- Joins the exhaust duct to the rear wall of a grinding chamber and carries the duct, which has no other support.
- Datum: the duct's axis on the wall's outer face.
- Wall: 1.9 mm stainless sheet with a 100 mm hole, reachable from inside the chamber.
- Duct: polypropylene pipe, 110 mm outside and 100 mm inside, its end on the wall. It runs 307 mm to the rear, then 897 mm up. Weight about 1.8 kg.
- The finished duct, with this part on it, is pushed in from behind through an arch in a cast bridge. The arch is 200 mm wide; its round top has 99 mm radius about a point 9 mm below the duct's axis. The bridge begins 35 mm behind the wall.
- Moist air with silicon slurry, 200 Pa below the room's pressure.
- Yearly need: 30.

What this part carries is small: the riser, 1.3 kg at 307 mm from the wall, and the level pipe give about 5 N·m. Joining and fitting decide its form.

It is polypropylene, like the pipe, so the two can be welded, and wet slurry doesn't attack it. At 30 a year I mill it from plate.

The bore is 110.2 mm, so the pipe slips through to the wall before welding. The outside is 160 mm. Its furthest point from the arch's centre is 80 + 9 = 89 mm, so it passes the 99 mm arch with 10 mm to spare.

Four M6 screws on a 136 mm circle come from inside the chamber, where there is room for a key. The wall would give M6 less than two turns of thread, so the threads are in the flange. It is 15 mm thick: an M6 × 16 screw then has 14 mm of thread in the soft plastic and still ends inside it.

CAD program (CadQuery, mm):

```python
"""Duct flange.

The origin isn't the brief's datum: it lies 503 mm in front of the wall's outer face and 345 mm below the duct's axis. y points to the rear, z up.
"""

import cadquery as cq

EXHAUST_D = 110
DUCT_Z = 345
PAN_Y = 503

result = (
    cq.Workplane("XZ", origin=(0, PAN_Y, DUCT_Z))
    .circle(160 / 2)
    .circle((EXHAUST_D + 0.2) / 2)
    .polarArray(136 / 2, 45, 360, 4)
    .circle(6 / 2)
    .extrude(-15)
)
```
